Inside a guitar tuner, a steel worm turns this gear and the gear turns the string post, at 18 worm turns to one.

Datum: the post's axis and the 5.94 mm shoulder on which the gear rests. The post drives it through a square, 3.94 mm across and 3.8 mm long. A screw with a 5 mm head then clamps the gear against the shoulder. The worm has a single right-hand start of module 0.5, with a 6 mm pitch diameter and a 4.8 degree lead angle. Its axis crosses 7.5 mm from the post's, 2 mm above the shoulder. The chamber around the gear has a 10.6 mm bore.

The string loads the teeth with up to 110 N, always in the same direction. Movement is slow, by hand, in grease that is never renewed. Make 9,000 a year.

Brass runs well on a steel worm and beds in under grease. The contact starts as a narrow patch, so wear under 110 N is still to be tested.

Eighteen teeth of module 0.5 give a 9 mm pitch diameter, which fits the 7.5 mm centre distance, and a 10 mm tip diameter that clears the chamber by 0.3 mm. The teeth are hobbed straight through at the worm's 4.8 degrees. A throated wheel would touch over more area, but it would have to be set exactly level with the worm.

Each tooth is thinned by 0.1 mm for backlash. The string keeps the flanks together, so the player doesn't feel it.

The gear is 4 mm thick, 0.2 mm more than the square is long, so the screw head bears on brass. The square bore is broached to 4 mm. From its corners to the tooth roots about 1 mm remains.

CAD program (CadQuery, mm):

```python
"""Wheel."""

import cadquery as cq
from math import acos, atan, cos, degrees, pi, radians, sin, tan

MODULE, TEETH, BACKLASH, WHEEL_W, SQUARE = 0.5, 18, 0.1, 4, 4
WORM_D = 7
LEAD = pi * MODULE
LEAD_ANGLE = degrees(atan(MODULE / (WORM_D - 2 * MODULE)))

pitch = TEETH * MODULE / 2
base, tip, root = pitch * cos(radians(20)), pitch + MODULE, pitch - 1.25 * MODULE


def involute(r):
    return tan(acos(base / r)) - acos(base / r)


def half(r):
    return degrees(
        (LEAD / 2 - BACKLASH) / (2 * pitch)
        + involute(pitch)
        - involute(max(r, base))
        + max(base - r, 0) / 12
    )


def flank(side, turn):
    points = []
    for r in (root, base, pitch, (pitch + tip) / 2, tip):
        angle = radians(turn + side * half(r))
        points.append((r * cos(angle), r * sin(angle)))
    return points


twist = degrees(WHEEL_W * tan(radians(LEAD_ANGLE)) / pitch)

teeth = cq.Workplane("XY")
for k in range(TEETH):
    rise, fall, following = (
        flank(side, (k + step) * 360 / TEETH - twist / 2)
        for side, step in ((-1, 0), (1, 0), (-1, 1))
    )
    teeth = (
        teeth.spline(rise)
        .lineTo(*fall[-1])
        .spline(fall[::-1])
        .lineTo(*following[0])
    )

wheel = (
    teeth.close()
    .twistExtrude(WHEEL_W, twist)
    .cut(cq.Workplane("XY").box(SQUARE, SQUARE, 3 * WHEEL_W))
)

result = wheel
```
